- Sits inside a hollow aluminium beam, under the heads of two screws that hold a drone's arm to the beam's end wall. It must keep their pull from bending that wall.
- Datum: the point midway between the screws, on the wall's inner face.
- Screws: M8 × 25 cap screws, 28 mm above and below the datum, heads 13 mm across. They pass 7 mm of wall and need at least 8 mm of thread in the arm's flange.
- Beam: end wall 4 mm thick and 80 mm high. Its side wall stands 13 mm to one side of the screw line, and the corner between the two walls has an inside radius of 2 mm; a cable window begins 23 mm to the other side.
- A dowel at the datum ends 0.5 mm short of the inner face.
- Full thrust pulls the lower screw with 3.6 kN.
- Dry, under a cover. 400 a year.

The end wall is only 4 mm thick, and the screws stand 13 mm from the corner where the beam is stiff. A washer would leave the wall to bend over that distance.

The bar is therefore 22 mm wide, centred on the screws, so its edge comes within 2 mm of the side wall and the pull enters the beam close to the corner. The corner's 2 mm radius begins right at that edge, and the 9 mm holes let the bar shift by 0.5 mm: push it toward the cable window before tightening the screws, so that it lies flat. At 8 mm it is (8/4)³ = 8 times as stiff as the same width of wall. The M8 × 25 screw still has 25 − 7 − 8 = 10 mm left for the flange.

It is 76 mm high, nearly the full height of the beam, and joins both screws in one piece that cannot turn as they are tightened. The dowel stops short of the face, so the bar needs no hole for it.

It is a flat outline with two 9 mm holes, laser-cut from 6061-T6 plate.

The part in CadQuery (millimetres):

```python
"""Backing bar. It spreads the pull of two root screws into a corner of the beam"""

import cadquery as cq

CLEAR = {3: 3.4, 4: 4.5, 5: 5.5, 6: 6.6, 8: 9}
BEAM_H = 80
BACKING_T = 8
ROOT_BOLT_Z = 28


result = (
    cq.Workplane("XY")
    .box(22, BEAM_H - 4, BACKING_T, centered=(True, True, False))
    .edges("|Z")
    .fillet(3)
    .faces(">Z")
    .workplane(origin=(0, 0, BACKING_T))
    .rarray(1, 2 * ROOT_BOLT_Z, 1, 2)
    .hole(CLEAR[8])
)
```
